- Turns the hollow steering pin of a robotic mower's rear wheel, by ±100°.
- Datum: steering axis; z 0 at the top of the upper bush.
- Pin: 20 mm, with two flats 18 mm across from z 5 upward. A DIN 471 circlip sits above, underside at z 16.8; its pliers need 28.4 mm of free diameter.
- Pinion: module 1.5, 15 teeth, 20°, from z 8 to 17, its axis 41.25 mm ahead.
- Encoder: a magnet ring, 36 mm bore, 44 mm outside, 2.5 mm high, underside at z 16.5.
- Housing: two stops between radii 20 and 23.6 mm, up to z 9, their faces at 68° left and right of straight ahead.
- When the tail is lifted, pin and wheel (14 N) sink 4 mm and must come to rest on the bush. A switch plunger, 3 mm thick, feels this at radius 26.5 mm.
- Torque 2.5 N m, peak 5. Dry, sealed room, no relubrication.

The centre distance fixes 40 teeth. At 5 N m the tooth force is 5,000 / 30 = 167 N. On a face of 8 mm the root sees 167 / (8 × 1.5 × 0.39) = 36 MPa, and half that in normal steering. Acetal carries this and runs dry against steel.

Moulding puts every function into one part. The hub reaches down to z 4, so the gear lands on the bush after exactly 4 mm. A lug of 24° under the web meets the housing's stops after 100° each way; peak torque presses it with about 230 N.

The web is 3 mm thick, and the pocket under it leaves room for the stops even when the gear has sunk. The rim outside the pocket presses the plunger.

On top, a collar with small crush ribs holds the encoder's ring. Its inside measures about 33 mm, so the circlip can be spread within it.

The part in CadQuery (millimetres):

```python
"""Steering gear. Heights count from the lawn: the top of the upper bush, z 0 in the brief, lies at z 174 here. The collar for the encoder's ring leaves the 28.4 mm that a DIN 471 clip needs as it is spread."""

import math
import cadquery as cq

DRAFT = 1.0
RIB_BITE = 0.15
REAR_DROP = 4
KINGPIN_FLATS = 18
CASE_Z = (171, 174)
GEAR_Z = (182.5, 190.5)
GEAR_HUB_Z, STEER_STOP_R, STEER_LUG, ENCODER_RING = CASE_Z[1] + REAR_DROP, (20, 23.6), 12, (36, 44, 2.5)
MODULE = 1.5
GEAR_TEETH = 40


def slope(degrees):
    return math.tan(math.radians(degrees))


def polar(r, degrees):
    return r * math.cos(math.radians(degrees)), r * math.sin(math.radians(degrees))


def level(z):
    return cq.Workplane("XY", origin=(0, 0, z))


def post(root, tip, d, draft=DRAFT):
    """A round boss or core pin along Z that measures d at its tip."""
    height = abs(tip - root)
    return cq.Solid.makeCone(d / 2 + height * slope(draft), d / 2, height, cq.Vector(0, 0, root), cq.Vector(0, 0, tip - root))


def gear_outline(teeth, z, backlash=0.1):
    """A sketch of an involute spur gear, 20 degrees, with a tooth on +X."""
    pitch = MODULE * teeth / 2
    base, root, tip = pitch * math.cos(math.radians(20)), pitch - 1.25 * MODULE, pitch + MODULE

    def involute(r):
        a = math.acos(min(base / r, 1))
        return math.tan(a) - a

    def half(r):
        return math.degrees(math.pi / 2 / teeth - backlash / 2 / pitch + involute(pitch) - involute(r))

    radii = [root + (tip - root) * k / 4 for k in range(5)]
    outline = level(z).moveTo(*polar(root, -half(root)))
    for k in range(teeth):
        mid = 360 * k / teeth
        outline = (
            outline.spline([polar(r, mid - half(r)) for r in radii[1:]], includeCurrent=True)
            .threePointArc(polar(tip, mid), polar(tip, mid + half(tip)))
            .spline([polar(r, mid + half(r)) for r in radii[-2::-1]], includeCurrent=True)
            .threePointArc(polar(root, mid + 180 / teeth), polar(root, mid + 360 / teeth - half(root)))
        )
    return outline.close()


def sector(r0, r1, a0, a1):
    return [polar(r0, a0), polar(r1, a0), polar(r1, (a0 + a1) / 2), polar(r1, a1), polar(r0, a1)]


(low, top), (seat, _, high) = GEAR_Z, ENCODER_RING

# toothed rim and web
gear = gear_outline(GEAR_TEETH, low).extrude(top - low).cut(post(low, top - 3, 50))

# hub and the collar for the encoder's ring
hub = post(top - 1, GEAR_HUB_Z, 23.6, 1.5)
collar = level(top).circle((seat + 0.08) / 2).circle((seat - 2.8) / 2).extrude(high)

# eight round ribs that take up what a moulded seat scatters
ribs = level(top - 1).polarArray(seat / 2 - (0.6 - RIB_BITE), 22.5, 360, 8).circle(0.6).extrude(3)

# steering stop, with the outline's size at its tip
lug_height = top - 2 - (GEAR_HUB_Z + 0.5)
lug = (
    level(top - 2)
    .polyline(sector(*STEER_STOP_R, 180 - STEER_LUG, 180 + STEER_LUG))
    .close()
    .offset2D(lug_height * slope(0.55), "intersection")
    .extrude(-lug_height, taper=0.55)
)
gear = gear.union(hub).union(collar).union(ribs).union(lug)

# bore with two flats for the kingpin, round at its mouth
bore_height = top + 3 - GEAR_HUB_Z
bore = (
    level(GEAR_HUB_Z)
    .circle(20.2 / 2)
    .extrude(bore_height)
    .intersect(level(GEAR_HUB_Z).box(KINGPIN_FLATS + 0.15, 2 * 20.2, bore_height, centered=(True, True, False)))
)
mouth = level(GEAR_HUB_Z).circle(20.2 / 2).extrude(1)

result = gear.cut(bore).cut(mouth)
```
